One slat of a cabinet's roller shutter carries the lock. It hooks into the slats above and below and runs with them in tracks.

- Pitch 50 mm. The joint is a 5 mm round bead at the lower edge in a 5.5 mm socket at the upper edge, and must fold inward through a bend of 100 mm radius.
- The two track panels stand 578.5 mm apart. Their slots are 8.6 mm wide in one and 8.8 mm in the other, 9 mm deep, and widen behind lips 5 mm thick.
- On each end sits a disc, held by an M2.5 × 12 screw on the bead's axis, that runs behind the lips.
- The lock barrel is 10 mm across, at mid-length and 16.5 mm above the bead's axis. A stiffening rail, 17 mm high, lies flat behind it and stops it turning.
- Lifting takes up to 35 N.
- 20 a year.

The slat is sawn from the same extruded PVC profile that a whole curtain needs, so its joints match by themselves. The wall is 1.2 mm thick, with a V-shaped fold 3 mm deep along the slat to stiffen it. The fold lies 29 mm above the bead, which leaves a flat band from 7 to 26 mm. The barrel sits in the middle of that band, and the 17 mm rail fits behind it.

The thickest part is 7.8 mm, for 0.8 to 1 mm of play in the slots. The socket's mouth opens inward, because each joint has to fold by about 29° in the bend.

At 588.9 mm the ends reach 0.2 mm past the lips, so the discs run just behind them. Each end of the bead is tapped M2.5, 11 mm deep. One 10.2 mm hole through the wall takes the barrel; the rail does the holding.

CAD program (OpenSCAD, mm):

```openscad
// Lock slat.

$fn = 96;
eps = 0.01;

T15 = 1.52;
PITCH = 0.45;  // of the M2.5 thread
CAB_L = 650;
POST = 22.225;
PANEL_T = 12;
GROOVE = 6;
PANEL_Y = T15 + POST + PANEL_T;  // face of the front rail panel in which the shutter runs
END_PLAY = 1.6;  // of slats, drawers and shelf between the panels of a welded frame
SLAT_PITCH = 50;
// radii of the hook between two slats, and the wall's thickness
BEAD = 2.5;
SOCKET = 2.75;
KNUCKLE = 3.9;
SLAT_T = 1.2;
SLAT_L = CAB_L - 2 * (PANEL_Y - GROOVE) - END_PLAY;
LOCK_V = 16.5;
LOCK_D = 10;
SLAT_THREAD = 11;


// A blind thread, drilled three pitches deeper; the hole ends in the drill's point.
module tapped(d, depth) {
    drill = round((d - PITCH + 0.01) * 10) / 10;
    deep = depth + 3 * PITCH;
    rotate_extrude()
        polygon([
            [0, -eps], [d / 2, -eps], [d / 2, depth],
            [drill / 2, depth], [drill / 2, deep], [0, deep + 0.3 * drill]
        ]);
}


// Hollows the socket on a slat's upper edge; its mouth lets the next slat tip inward.
module hook(height) {
    translate([0, height]) {
        circle(SOCKET);
        polygon([[0, 0], [2.4, 6.6], [-7, 7], [-7, 1.3]]);
    }
}


// x outward, y up; the bead is on the origin.
module slat_section() {
    neck = SLAT_T / 2;
    back = KNUCKLE - SLAT_T;
    seam = SLAT_PITCH / 2 + 4;
    difference() {
        union() {
            polygon([
                [-neck, 0], [neck, 0], [neck, 4.4], [KNUCKLE, 7],
                [KNUCKLE, seam - 3], [KNUCKLE - 3, seam], [KNUCKLE, seam + 3],
                [KNUCKLE, SLAT_PITCH], [back, SLAT_PITCH],
                [back, seam + 3.5], [back - 3.5, seam], [back, seam - 3.5],
                [back, 7.6], [-neck, 5]
            ]);
            circle(BEAD);
            translate([0, SLAT_PITCH])
                circle(KNUCKLE);
        }
        hook(SLAT_PITCH);
    }
}


module slat() {
    difference() {
        linear_extrude(SLAT_L, center = true)
            slat_section();
        for (end = [0, 1])
            mirror([0, 0, end])
                translate([0, 0, -SLAT_L / 2])
                    tapped(2.5, SLAT_THREAD);
    }
}


difference() {
    slat();
    translate([KNUCKLE + eps, LOCK_V, 0])
        rotate([0, -90, 0])
            cylinder(d = LOCK_D + 0.2, h = 2 * SLAT_T + eps);
}
```
